Customers push a 30 mm vacuum hose onto this pipe, which carries up to 2.06 L/s of air and vapour into a vacuum pump and passes hose forces straight to the iron stator. From the stator's top face, it screws into an M22 x 1.5 thread over a 21 x 2.5 mm O-ring in a recess 27 mm wide and 1.9 mm deep, tightened to 30 Nm; 43 mm up it passes a 32 mm hole in the tank's roof, where a gasket of 29 mm bore grips it under a plate with a 31 mm hole. Its mouth holds a removable strainer, 24 mm across and 4 mm high, under a 24 mm bore circlip, and takes a 21 mm deep transport cap; the top may stand 109 mm up, a sheet baffle lies 16 mm from the axis near the stator, and 3,000 are made a year.

The outside is round throughout, so the pipe is turned in one piece from free-cutting steel and plated with chrome. One outside diameter, 30 mm, serves hose, cap and roof gasket, and clears the baffle by 1 mm. The top is chamfered so that hose and gasket start easily. It ends 54 mm above the roof.

The shoulder lands on iron outside the 27 mm recess, which squeezes the O-ring from 2.5 to 1.9 mm, or 24%.

Spanner flats would spoil the sealing surface, so the key goes inside: a 17 mm hexagon, 12 mm long, broached below the strainer's seat. The bore is also 17 mm, which gives 2,060,000 / 227 = 9 m/s. The thinnest wall is 1.4 mm, in the thread relief. The full 30 Nm there makes 30,000 x 9.9 / 6,890 = 43 MPa of shear.

The mouth is bored 24 mm wide and 20 mm deep, with a 25.2 mm circlip groove just above the strainer.

The part in CadQuery (millimetres):

```python
"""Inlet pipe."""

import math

import cadquery as cq

TOP = 84
INLET_D = 30
INLET_H = 54
CORE_TOP = 41
PIPE_L, PIPE_FOOT, PIPE_BORE, PIPE_MOUTH, SCREEN_DEEP = TOP - CORE_TOP + INLET_H, 9, 17, 24, 20
SOCKET_L = 12  # the inlet pipe is tightened to 30 Nm by a hexagon key in its bore
SCREEN_H = 4
CLIP_D = 25.2
CLIP_SLOT = 1.3
CLIP_Z = PIPE_L - SCREEN_DEEP + SCREEN_H + 0.2
PIPE_GROOVE, GROOVE_D = 30, 28.8
PIPE = [(10, -PIPE_FOOT), (11, 1 - PIPE_FOOT), (11, -2.5), (9.9, -2.5), (9.9, 0), (INLET_D / 2 - 0.4, 0), (INLET_D / 2, 1),
        (INLET_D / 2, PIPE_L - 2), (INLET_D / 2 - 1, PIPE_L)]


def bore(d, depth, z):
    return cq.Workplane("XY", origin=(0, 0, z)).circle(d / 2).extrude(-depth)


def turned(outline, inside):
    return (
        cq.Workplane("XZ")
        .polyline([(inside / 2, outline[0][1]), *outline, (inside / 2, outline[-1][1])])
        .close()
        .revolve(360, (0, 0), (0, 1))
    )


def socket(across, deep, z):
    return (
        cq.Workplane("XY", origin=(0, 0, z))
        .polygon(6, across / math.cos(math.pi / 6))
        .extrude(-deep)
    )


def make_ring(inside, outside, thickness, z):
    return (
        cq.Workplane("XY", origin=(0, 0, z))
        .circle(outside / 2)
        .circle(inside / 2)
        .extrude(thickness)
    )


pipe = (
    turned(PIPE, PIPE_BORE)
    .cut(socket(PIPE_BORE, SCREEN_DEEP + SOCKET_L, PIPE_L))
    .cut(bore(PIPE_MOUTH, SCREEN_DEEP, PIPE_L))
    .cut(bore(CLIP_D, CLIP_SLOT, CLIP_Z + CLIP_SLOT))
    .cut(make_ring(GROOVE_D, INLET_D, 2, PIPE_L - PIPE_GROOVE))
)

result = pipe
```
